This part closes the top of a floor robot's fan housing; 200,000 a year. Origin: the fan's axis at the joint with the base; y points to the rear.

- The base's 1.6 mm wall surrounds the air space: radius 38 about (3, 0) in front, radius 33 about (-2, 0) round to a tongue at 58 degrees, then a duct from x -28.5 to 41, open to the rear.
- Bosses, 5 mm across, tops at 0.8: (-28, -31), (34, -31), (46.8, 17), (-36.8, 22).
- Exhaust grille: inner face at radius 123.4 about (0, -71).
- Fan wheel: 58 across, blades up to 9.0, inlet 36.
- Dust bin: underside at 15.5, sealed by a foam ring 46 × 36, squeezed from 3 to 2 mm with 3 N.
- A 4 mm slot in the wall at (-35.8, 0) passes two 1.4 mm wires along its floor, at -14.4.
- With the bin out, no finger may reach the blades.

The cover repeats the base's spiral with the same 1.6 mm wall, so the air meets no step. ABS matches the base and moulds this shell without slides. The open rear end leans 3 degrees so that the mould can close along it, and at the joint it stops 0.5 mm from the grille.

The roof's inside is at 10, 1 mm over the blades. Round the inlet its top rises to 13.5, which leaves the foam its 2 mm. Under the inlet hangs a ring down to the roof's level; it keeps air from slipping back over the blade tops. Eight curved bars, 1.2 mm wide, guard the opening, but alone they would not keep every finger out: near the rim a 7 mm rod passes between them, and the blades turn only 4.5 mm below the bars' top, within reach of a small child's finger of about 6 mm. So two rings cross the bars, 1.2 mm wide, as thick as the bars and flush with them, at mean radii of 8.4 and 13.5 mm. The widest gaps, on either side of the outer ring, are then 3.9 mm. The rings take a sixth of the open area and leave the air about 670 mm².

Four ears sit on the bosses with recesses 0.8 mm deep, so the bosses locate the cover and ST2.2 screws only clamp it. A tab reaches down into the wire slot and closes it to the last 2.8 mm, clear of the wires.

The part in CadQuery (millimetres):

```python
"""Scroll cover. Heights count from the ground under the robot, so the joint with the base is at z = 22."""

import math
import cadquery as cq

WALL = 1.6
RIB = 1.2
DRAFT = 1
FINE = 0.6  # draft of ribs, bosses and bores
SHUT = 3  # lean of edges along which the mould's halves shut on each other
COVE = 0.8
ROOT = 0.4
CLEAR = 2.5
BOSS = 5
EAR = 7.6
SPIGOT = 0.8  # a boss enters its ear so far
RADIUS = 125
TOP = 62
UNDER = 6  # ground clearance
FLOOR = UNDER + WALL
FAN_Y = 71
EYE_D = 36
TONGUE_R, SCROLL_R, THROAT_X, PLENUM_X = 33, 38, 41, -28.5
SCROLL_SPLIT = 22
SCROLL_TOP = 33.6
INLET_TOP = 35.5
GASKET_D = 46
SCROLL_SCREWS = [(-28, -31), (34, -31), (46.8, 17), (-36.8, 22)]
WIRE_SLOT, SCROLL_END = 4, RADIUS - WALL - 0.5
WIRE = 1.4


def lean(height, draft=DRAFT):
    """How far a drafted face leans over that height."""
    return abs(height) * math.tan(math.radians(draft))


def polar(r, angle):
    return r * math.cos(math.radians(angle)), r * math.sin(math.radians(angle))


def shifted(points, x, y):
    return [(u + x, v + y) for u, v in points]


def drafted(plan, z0, z1):
    """A solid on a plan from z0 up to z1, narrowing as it goes."""
    return cq.Workplane(obj=cq.Solid.makeLoft([plan(z0), plan(z1, lean(z1 - z0))], True))


def peg(d, z0, z1, draft=0):
    """A round boss or hole, d across at z0, narrowing toward z1."""
    base, height = cq.Vector(0, 0, z0), z1 - z0
    if draft:
        return cq.Workplane(obj=cq.Solid.makeCone(d / 2, d / 2 - lean(height, draft), height, base))
    return cq.Workplane(obj=cq.Solid.makeCylinder(d / 2, height, base))


def turned(*corners):
    """Revolves a profile of corners (r, z) about z."""
    return cq.Workplane("XZ").polyline(corners).close().revolve(360, (0, 0), (0, 1))


def seat_on_boss(z, play=0.2, hole=CLEAR):
    """The recess and screw hole of an ear that sits on a boss whose top is at z."""
    return peg(BOSS + play, z - SPIGOT, z, 3).union(peg(hole, z, z + WALL))


def scroll_plan(z, shrink=0.0):
    """The outside of the fan scroll, which opens toward the rear."""
    end, front_x = RADIUS - FAN_Y + 2, THROAT_X - SCROLL_R
    rear_x, wall, corner = front_x - SCROLL_R + TONGUE_R, WALL - shrink, 3 + shrink
    rear_r, side_x = TONGUE_R + wall, PLENUM_X - wall
    join = math.degrees(math.acos((side_x - corner - rear_x) / (rear_r + corner)))
    rear = shifted([polar(rear_r, a) for a in (180, (180 + join) / 2, join)], rear_x, 0)
    x, y = shifted([polar(rear_r + corner, join)], rear_x, 0)[0]  # centre of the round corner
    bend = shifted([polar(corner, (join - 180) / 2), (corner, 0)], x, y)
    return (
        cq.Workplane("XY", origin=(0, 0, z))
        .moveTo(THROAT_X + wall, 0)
        .threePointArc((front_x, -SCROLL_R - wall), rear[0])
        .threePointArc(rear[1], rear[2])
        .threePointArc(*bend)
        .lineTo(side_x, end)
        .lineTo(THROAT_X + wall, end)
        .close()
        .val()
    )


def scroll_room(z, shrink=0.0):
    """The air space of the scroll: a widening spiral, its tongue, and the plenum behind the grille."""
    end, front_x = RADIUS - FAN_Y + 4, THROAT_X - SCROLL_R
    rear_x, tongue = front_x - SCROLL_R + TONGUE_R, 58
    corner, side_x, throat_x = COVE + 0.2 - shrink, PLENUM_X + shrink, THROAT_X - shrink
    outer_r = TONGUE_R + WALL + shrink
    join = math.degrees(math.acos((side_x + corner - rear_x) / (outer_r + corner)))
    inside = shifted([polar(TONGUE_R - shrink, a) for a in (180, 120, tongue)], rear_x, 0)
    outside = shifted([polar(outer_r, a) for a in (tongue, 100, join)], rear_x, 0)
    x, y = polar(TONGUE_R + WALL / 2, tongue)
    tip = shifted([polar(WALL / 2 + shrink, tongue - 90)], x + rear_x, y)[0]
    x, y = shifted([polar(outer_r + corner, join)], rear_x, 0)[0]  # centre of the round corner
    bend = shifted([polar(corner, (join + 360) / 2), (-corner, 0)], x, y)
    return (
        cq.Workplane("XY", origin=(0, 0, z))
        .moveTo(throat_x, 0)
        .threePointArc((front_x, -SCROLL_R + shrink), inside[0])
        .threePointArc(inside[1], inside[2])
        .threePointArc(tip, outside[0])
        .threePointArc(outside[1], outside[2])
        .threePointArc(*bend)
        .lineTo(side_x, end)
        .lineTo(throat_x, end)
        .close()
        .val()
    )


cover = drafted(scroll_plan, SCROLL_SPLIT, SCROLL_TOP).faces(">Z").edges("not >Y").fillet(COVE + WALL)
for x, y in SCROLL_SCREWS:
    ear = cq.Workplane(cq.Plane(origin=(x, y, SCROLL_SPLIT), xDir=(x, y, 0), normal=(0, 0, 1)))
    cover = cover.union(ear.center(-2, 0).slot2D(EAR + 4, EAR).extrude(SPIGOT + WALL))
room = drafted(scroll_room, SCROLL_SPLIT, SCROLL_TOP - WALL).faces(">Z").edges("not >Y").fillet(COVE)
cover = cover.cut(room)
cover = cover.intersect(peg(2 * SCROLL_END, SCROLL_SPLIT, TOP, SHUT).translate((0, -FAN_Y, 0)))
for x, y in SCROLL_SCREWS:
    cover = cover.cut(seat_on_boss(SCROLL_SPLIT + SPIGOT).translate((x, y, 0)))

# closes the wires' slot
depth = SCROLL_SPLIT - FLOOR - 2 * WIRE
narrower = 2 * lean(depth, FINE)
cover = cover.union(
    cq.Workplane("XY", origin=(THROAT_X - 2 * SCROLL_R - WALL / 2, 0, SCROLL_SPLIT))
    .rect(RIB + 0.1, WIRE_SLOT - 0.3)
    .workplane(offset=-depth)
    .rect(RIB + 0.1 - narrower, WIRE_SLOT - 0.3 - narrower)
    .loft(ruled=True)
)

# Raised inlet with a whirl of guard bars and two rings across them
r, eye, plate = GASKET_D / 2, EYE_D / 2, INLET_TOP - WALL
cover = cover.union(turned((0, SCROLL_TOP), (r + 4, SCROLL_TOP), (r, INLET_TOP), (0, INLET_TOP)))
cover = cover.cut(turned((0, SCROLL_TOP - WALL), (r + 3.4, SCROLL_TOP - WALL), (r - 0.6, plate), (0, plate)))

# keeps air from passing back over the blades
wall_r = eye + RIB + 0.1
toe = wall_r + ROOT + 0.1
slope = math.atan2(0.1, plate - SCROLL_TOP + WALL)
trim = ROOT * math.tan((math.pi / 2 - slope) / 2)  # from the corner to each end of its round
cover = cover.union(
    cq.Workplane("XZ")
    .moveTo(eye, plate)
    .lineTo(toe, plate + 0.1)
    .lineTo(toe, plate)
    .lineTo(wall_r + trim, plate)
    .tangentArcPoint((wall_r - trim * math.sin(slope), plate - trim * math.cos(slope)), relative=False)
    .lineTo(eye + RIB, SCROLL_TOP - WALL)
    .lineTo(eye + 0.1, SCROLL_TOP - WALL)
    .close()
    .revolve(360, (0, 0), (0, 1))
)

gaps = peg(2 * eye, plate, INLET_TOP)
for ring in (13.5, 8.4):  # mean radii; they keep every gap under 4, against small fingers
    gaps = gaps.cut(peg(2 * ring + RIB, plate, INLET_TOP)).union(peg(2 * ring - RIB, plate, INLET_TOP))
gaps = gaps.cut(peg(2 * 3.5, plate, INLET_TOP))

whirl = [cq.Vector(*polar(2.6, 0)), cq.Vector(*polar(11, 34)), cq.Vector(*polar(eye + 1, 62))]
centre = cq.Edge.makeThreePointArc(*whirl).arcCenter()
near, far = [
    [(p + (p - centre).normalized() * side).toTuple()[:2] for p in whirl] for side in (-RIB / 2, RIB / 2)
]
bar = (
    cq.Workplane("XY", origin=(0, 0, plate))
    .moveTo(*far[0])
    .threePointArc(far[1], far[2])
    .lineTo(*near[2])
    .threePointArc(near[1], near[0])
    .close()
    .extrude(WALL)
)
for i in range(8):
    gaps = gaps.cut(bar.rotate((0, 0, 0), (0, 0, 1), i * 45))
cover = cover.cut(gaps)

result = cover
```
